People should not be able to reach the hydraulics of a shaker from the side. Design the removable panel that closes one side between two corner posts. One person must be able to lift it off, so keep it below 15 kg.

Measure from the base, at the middle of the panel. The posts' rounded corners begin 645 mm either side. Behind the panel each post has a flat fin, 42 mm wide, with M5 threads at ±617 mm, at heights of 50, 191, 341, 487, 630 and 779 mm. Four snap-in latches sit at ±582 mm, at heights of 265 and 676 mm. Each needs an upright opening of 20 × 70 mm and grips behind the fin.

The frame above begins at 872 mm. Between its corner arms, its beam lies 164 mm behind the panel's outer face. The base vibrates, so a loose edge would rattle. 36 a year.

Sheet steel 1.52 mm thick makes a panel of 1286 × 823 mm that weighs 13 kg, within one person's lift. DC01 folds cleanly, and at 36 a year laser and brake need no tooling of their own. Powder coating protects it.

The posts' corners stand 1290 mm apart. A panel of just that width won't go in, since the coating adds to it, so this one is 4 mm narrower and has 2 mm of room at each side.

The sides are held by six screws each, through 5.5 mm holes. The top edge is free over more than a metre, so it has a 20 mm lip folded inward to stiffen it. The lip is 1202 mm long and ends 2 mm short of the fins at each side.

The lower edge is just as free, and standing bare on the vibrating base it would rattle. It has the same lip, with its underside 3 mm above the base.

The top edge, 826 mm above the base, leaves 46 mm below the frame. With the beam set back, the opening between lip and beam is about 150 mm across, and an arm reaches through it to the hydraulics: the panel alone doesn't keep people out. So a fixed sheet is asked of the frame's designer, screwed to the undersides of the beam and the arms, along the whole side; the shaker must not run without it. It reaches out to the panel's plane, is cut out round the column flanges and the air tubes beside them, is mitred at the corners to meet the next sides' sheets, and is folded down by 36 mm, to 10 mm above the upper lip. No gap over 20 mm may remain. The four latch openings are cut in the same pass as the outline.

The model, in CadQuery:

```python
"""Side cover, lying on its outer face: x along the panel from its middle, y up from the base, z inward."""

import math

import cadquery as cq

CLEARANCE = {5: 5.5, 6: 6.6, 8: 9, 10: 11, 12: 13.5, 16: 18, 20: 22, 24: 25}


def grid(xs, ys):
    return [(x, y) for x in xs for y in ys]


def both(size, middle=0):
    return (middle - size, middle + size)


COVER_W, COVER_H, COVER_T, COVER_LIP = 1290, 826, 1.52, 20  # width between the posts' corners, height of the top edge over the base
COVER_PLAY, COVER_GAP = 2, 3  # room at each side, and under the lower lip
COVER_SCREW_U, COVER_SCREW_Z = 617, (50, 191, 341, 487, 630, 779)
LATCH, LATCH_U, LATCH_Z = (24, 74), 582, (265, 676)
COVER_FIN = 42

lip_w = COVER_W - 2 * (COVER_FIN + 2)
middle_y = (COVER_GAP + COVER_H) / 2
panel = (
    cq.Workplane("XY")
    .pushPoints([(0, middle_y)])
    .rect(COVER_W - 2 * COVER_PLAY, COVER_H - COVER_GAP - 4 * COVER_T)
    .pushPoints(grid(both(COVER_SCREW_U), COVER_SCREW_Z))
    .circle(CLEARANCE[5] / 2)
    .pushPoints(grid(both(LATCH_U), LATCH_Z))
    .rect(LATCH[0] - 4, LATCH[1] - 4)
    .extrude(COVER_T)
)

bend_y, bend_z = COVER_H - 2 * COVER_T, 2 * COVER_T  # centre of the bend
diagonal = math.sqrt(0.5)
lip = (
    cq.Workplane("YZ")
    .moveTo(bend_y, 0)
    .threePointArc(
        (bend_y + 2 * COVER_T * diagonal, bend_z - 2 * COVER_T * diagonal),
        (COVER_H, bend_z),
    )
    .lineTo(COVER_H, COVER_LIP)
    .lineTo(COVER_H - COVER_T, COVER_LIP)
    .lineTo(COVER_H - COVER_T, bend_z)
    .threePointArc(
        (bend_y + COVER_T * diagonal, bend_z - COVER_T * diagonal),
        (bend_y, COVER_T),
    )
    .close()
    .extrude(lip_w / 2, both=True)
)
lower_lip = lip.mirror("XZ", (0, middle_y, 0))  # the lower lip

result = panel.union(lip).union(lower_lip)
```
